The near wall of a lifting mast inside a patient table, 12 a year. It holds two size 25 guide blocks on its inner face, which steer the lift carriage.

Heights are from the mast's foot, widths from the blocks' centre line. The blocks, 48 wide and 84 long with four M6 on 35 × 35, sit at heights 320 and 502. The overhanging patient puts 7.7 kN sideways on each, in opposite directions: 1.4 kN m down to the foot. A 15 mm cross web meets the inner face from -85 to -70, with M8 threads in its edge every 100 from height 21 to 521. The base plate passes five M8 from below, at -45 to 67 in steps of 28.

Outside go three servo drives on M4, 100 apart, centred on width -2 at heights 51, 133 and 215, with a circuit board on M3, 120 × 66, as an alternative to the lowest. A 40 mm cable hole is needed at (-48, 277). The table's saddle comes down to 550.

Guides this loaded need true seats, but a welded mast would have to be milled whole. This one is bolted together instead, so this wall is a loose plate: 15 mm S235, laser-cut, then milled in one set-up on the blocks' seat, the web's land and the foot. That keeps the three square to each other.

The blocks' seat is 3 mm deep and only 0.05 mm wider than a block, so its shoulders take the 7.7 kN and the screws just clamp.

The plate is 170 mm wide and 546 high. Its weakest section is at the cable hole, where 1.4 kN m gives about 35 MPa. Most of the width is there for the foot: with the screws up to 157 mm from the tipping edge, the worst M8 sees 1,400 × 0.157 / 0.0588 = 3.7 kN.

Foot threads run 23 mm up the middle of the plate. The upper rear corner is cut back.

CAD program (CadQuery, mm):

```python
"""Mast side."""

import cadquery as cq


def grid(xs, ys):
    return [(x, y) for x in xs for y in ys]


def around(centres, pattern):
    return [(x + u, y + v) for x, y in centres for u, v in pattern]


PITCH = {3: 0.5, 4: 0.7, 5: 0.8, 6: 1, 8: 1.25, 10: 1.5, 12: 1.75, 16: 2}
CLEAR = {3: 3.4, 4: 4.5, 5: 5.5, 6: 6.6, 8: 9, 10: 11, 12: 13.5}
CABLE_WAY = 40
SEAT_PLAY, SEAT_CORNER, FACING = 0.05, 8, 1  # milled seats: so much wider than what they locate; their corners; depth of the base plate's milled land, in which the foot stands
BLOCK_W = 48
BLOCK_L = 84
BLOCK_BOLTS = grid((-17.5, 17.5), (-17.5, 17.5))
LIFT_SEAT = 3
AMP_BOLTS = [(-50, 0), (50, 0)]
BOARD_BOLTS = grid((-60, 60), (-33, 33))
BASE_T = 20
MAST_FRONT, MAST_BACK, MAST_TOP, MAST_T, LIFT_RAIL_X, LIFT_BLOCK_ZS = -240, -70, 565, 15, -150, (339, 521)
MAST_WEB_X = -235
WEB_BOLT_ZS = range(40, 541, 100)
FOOT_BOLT_XS = range(-195, -82, 28)
MAST_AMPS = [(-152, 70), (-152, 152), (-152, 234)]


def tapped(body, points, size, face, depth):
    """Blind threads, drilled three pitches deeper."""
    drill = round(size - PITCH[size] + 0.001, 1)
    return (
        body.copyWorkplane(face)
        .pushPoints(points).hole(size, depth)
        .pushPoints(points).hole(drill, depth + 3 * PITCH[size])
    )


def guide_seat(centre, size, depth):
    """Milled flat for a rail or a block; the shoulders take its side load."""
    return (
        cq.Workplane("XY")
        .center(*centre)
        .rect(*size)
        .extrude(depth)
        .edges("|Z")
        .fillet(SEAT_CORNER)
    )


MAST_BLOCK_BOLTS = around(grid((LIFT_RAIL_X,), LIFT_BLOCK_ZS), BLOCK_BOLTS)
MAST_WAY = (-198, 296)
BLOCK_SEAT_W = BLOCK_W + SEAT_PLAY
BLOCK_SEAT_L = BLOCK_L + 20
MAST_FOOT = BASE_T - FACING
WEB_BOLTS = grid((MAST_WEB_X + MAST_T / 2,), WEB_BOLT_ZS)
MAST_SEATS = ((LIFT_RAIL_X, LIFT_BLOCK_ZS[0] + 100), (BLOCK_SEAT_W, BLOCK_SEAT_L + 200), LIFT_SEAT)
WEB_LAND = ((MAST_WEB_X + MAST_T - 13.5, MAST_TOP / 2), (27, MAST_TOP + 40), LIFT_SEAT)


def make_mast_side():
    """The blocks' seat, the web's land and the foot are milled on the loose plate, in one set-up.
    Drawn in the table's coordinates: the blocks' centre line is x = -150, the foot y = 19 and the inner face z = 0."""
    back_corner = (MAST_BACK, MAST_TOP - 120)
    top_corner = (LIFT_RAIL_X + 35, MAST_TOP)
    side = (
        cq.Workplane("XY")
        .polyline([(MAST_FRONT, MAST_FOOT), (MAST_BACK, MAST_FOOT), back_corner, top_corner, (MAST_FRONT, MAST_TOP)])
        .close()
        .extrude(MAST_T)
    )
    for corner, radius in ((back_corner, 40), (top_corner, 10)):
        side = side.edges("|Z").edges(cq.selectors.NearestToPointSelector((*corner, MAST_T / 2))).fillet(radius)

    side = side.cut(guide_seat(*MAST_SEATS)).cut(guide_seat(*WEB_LAND))
    side = (
        side.copyWorkplane(cq.Workplane("XY", origin=(0, 0, MAST_T)))
        .pushPoints(MAST_BLOCK_BOLTS).hole(CLEAR[6])
        .pushPoints(WEB_BOLTS).hole(CLEAR[8])
        .pushPoints(around(MAST_AMPS, AMP_BOLTS)).hole(4)
        .pushPoints(around(MAST_AMPS[:1], BOARD_BOLTS)).hole(3)
        .pushPoints([MAST_WAY]).hole(CABLE_WAY)
    )
    foot = cq.Workplane("XZ", origin=(0, MAST_FOOT, 0))
    return tapped(side, grid(FOOT_BOLT_XS, (MAST_T / 2,)), 8, foot, 23)


result = make_mast_side()
```
